- Front lid of a honey centrifuge: keeps hands out and lets the keeper watch the combs.
- Datum: drum axis; distances forward from it.
- Rests on a ring of 525 to 536 mm radius. Behind it is a fixed bridge whose edge is 55 mm forward and whose top is 5 mm above the ring; hinge leaves lie flat across both.
- Four friction hinges, 1 Nm each, with their axis 56 mm forward. Their M4 screws are 68 mm forward, in pairs 28 mm apart, at 130 and 420 mm to each side.
- Lock tongue underneath: two M4 screws 28 mm apart, 511 mm forward.
- One hand must lift it with at most 25 N; it should stay up when open.
- Honey, warm water, temperature swings of about 20 K.
- 300 a year.

The lid must be clear, light and flush with the bridge, so I cut it from 5 mm acrylic. The laser leaves a smooth, clear edge that needs no polishing, but it also leaves stress there and in the holes, from which fine cracks can grow with washing and the pull of the screws. After cutting, the lid is therefore annealed: three hours at 80 °C, lying flat, then slow cooling in the oven.

It weighs 2.4 kg, which makes 5 Nm about the hinges. With their 4 Nm of friction and a lever of 495 mm, lifting takes 18 N. The friction holds the lid from about 40° up; below that it sinks gently.

The outline is a circle of 537 mm radius moved 14 mm forward. The front edge therefore stands 15 mm past the ring for the fingers, while the sides stay about level with it. The straight edge leaves 2 mm to the bridge, and the corners are rounded to 5 mm.

Acrylic expands more than steel. Over the 868 mm between the outermost hinge screws, 20 K makes a difference of about 0.9 mm. The holes are therefore 5 mm for M4, and none is closer than 8 mm to an edge.

The part in CadQuery (millimetres):

```python
"""Lid."""

from math import sqrt
import cadquery as cq

PLATE_T = 3
DRUM_R = 525
LID_R, LID_T, LID_GAP, LID_HOLE = 537, 5, 2, 5  # the holes leave the acrylic room to expand
LID_LIP = 14  # the lid's front stands out this much further, for the fingers
BRIDGE_W = 110
HINGE_XS = (-420, -130, 130, 420)
HINGE_PITCH, HINGE_HOLE_Y = 28, 12
HINGE_Y = (BRIDGE_W + LID_GAP) / 2
HINGE_SCREW_XS = [x + s * HINGE_PITCH / 2 for x in HINGE_XS for s in (-1, 1)]
LOCK = (120, 20, 30)
LOCK_PLATE = (70, 30)
TONGUE_PITCH = 28
LOCK_PLATE_R = sqrt(DRUM_R**2 - (LOCK_PLATE[0] / 2) ** 2)
LOCK_R = LOCK_PLATE_R - PLATE_T - LOCK[1] / 2
TONGUE_SCREWS = [(s * TONGUE_PITCH / 2, -LOCK_R) for s in (-1, 1)]


def segment(side, lip=0):
    """The drum's top before (-1) or behind (1) the bridge."""
    half = (
        cq.Workplane("XY")
        .center(0, side * ((BRIDGE_W + LID_R) / 2 + LID_GAP))
        .rect(2 * LID_R, LID_R)
        .extrude(LID_T)
    )
    return (
        cq.Workplane("XY")
        .center(0, side * lip)
        .circle(LID_R)
        .extrude(LID_T)
        .intersect(half)
        .edges("|Z")
        .fillet(5)
    )


result = (
    segment(-1, LID_LIP)
    .faces(">Z")
    .workplane(origin=(0, 0, 0))
    .pushPoints([(x, -HINGE_Y - HINGE_HOLE_Y) for x in HINGE_SCREW_XS] + TONGUE_SCREWS)
    .hole(LID_HOLE)
)
```
